The mast of a patient hoist is open at the back, so that strap, rollers and springs can be reached. It needs a closure that one person can take off for service.

Take y rearward from the machine's front face and z from the floor. The mast's two side plates stand 144 apart. Their rear edges run from y 1635, z 1133 up to y 1560, z 2360, then forward along the boom to y 615, z 2575, and down the tip to z 2493. The closure should lie flush with these edges.

Cross ties with an M5 thread in the middle sit 1.5 mm below that line. They are 30, 730 and 1,180 along the first straight from its foot, and 200 and 820 along the boom from the knee. There is no load beyond handling; it is wiped with disinfectant. Build rate: 40 a year.

It carries nothing and comes off above head height, so it should be light and in one piece. I use 1.5 mm aluminium 5052, which takes a tight bend. The strip is about 2.28 m long and 143 wide and weighs 1.3 kg. Steel of the same gauge would weigh nearly three times that.

Two bends shape it: 74° at the knee and 103° at the tip, where a short leg closes the boom's end. Both have 1.5 mm inside radius, so the corners follow the side plates closely. The sheet's thickness fills the 1.5 mm above the ties and makes it flush.

The width leaves 0.5 mm to each side plate. The foot stops about 1 mm above the mast's base, so the sheet doesn't jam there. Five M5 screws hold it. Round 5.5 mm holes throughout would have too little play for a long bent part: 0.25 mm each way, so two ties could be only 0.5 mm off their spacing. Welded ties and two bends can miss by 1 mm over this length. So only the hole next to the knee, at 1,180, is round and places the strip; the other four are slots 5.5 wide and 8 long, lying along the strip, and give 1.5 mm each way. Powder coat stands the wiping.

The part in CadQuery (millimetres):

```python
"""Mast cover."""

import cadquery as cq

SKIN = 1.5
WALL = 3
ROOF_Z = 1125
MAST_HALF = 75
FLANGE_T = 8
MAST_Z = ROOF_Z + FLANGE_T
MAST_BACK = [(1635, MAST_Z), (1560, 2360), (615, 2575), (615, 2493)]
TIES = [(0, 30), (0, 730), (0, 1180), (1, 200), (1, 820)]  # stretch of the back and distance along it
ROUND_TIE, SLOT_L = (0, 1180), 8  # the hole next to the knee places the strip; the others are slots along it
CLEAR = {3: 3.4, 4: 4.5, 5: 5.5, 6: 6.6, 8: 9, 10: 11, 12: 13.5}
X = cq.Vector(1, 0, 0)
Z = cq.Vector(0, 0, 1)


def inner_face(points, thickness):
    """The corners of the other face of a folded sheet that lies to the left of the points."""
    corners = [cq.Vector(*p) for p in points]
    sides = [Z.cross((b - a).normalized()) for a, b in zip(corners, corners[1:])]
    knees = [
        c + (m + n) * (thickness / (1 + m.dot(n)))
        for c, m, n in zip(corners[1:], sides, sides[1:])
    ]
    ends = corners[0] + sides[0] * thickness, corners[-1] + sides[-1] * thickness
    return [(p.x, p.y) for p in (ends[0], *knees, ends[1])]


def along_line(points, stretch, distance):
    """A point on a line of (y, z) corners, and the direction square to it, to its right."""
    (y0, z0), (y1, z1) = points[stretch:stretch + 2]
    way = cq.Vector(0, y1 - y0, z1 - z0).normalized()
    return cq.Vector(0, y0, z0) + way * distance, way.cross(X)


outer = [(MAST_BACK[0][0] - 0.06, MAST_Z + 1), *MAST_BACK[1:]]
inner = inner_face(outer, SKIN)
cover = (
    cq.Workplane("YZ")
    .polyline(outer + inner[::-1])
    .close()
    .extrude(MAST_HALF - WALL - 0.5, both=True)
)

# bends
for face, radius in ((inner, SKIN), (outer, 2 * SKIN)):
    for y, z in face[1:-1]:
        cover = cover.edges(cq.selectors.NearestToPointSelector((0, y, z))).fillet(radius)

for tie in TIES:
    place, out = along_line(MAST_BACK, *tie)
    hole = cq.Workplane(cq.Plane(place + out, X.cross(out), out))
    if tie == ROUND_TIE:
        hole = hole.circle(CLEAR[5] / 2)
    else:
        hole = hole.slot2D(SLOT_L, CLEAR[5])
    cover = cover.cut(hole.extrude(-SKIN - 2))

result = cover
```
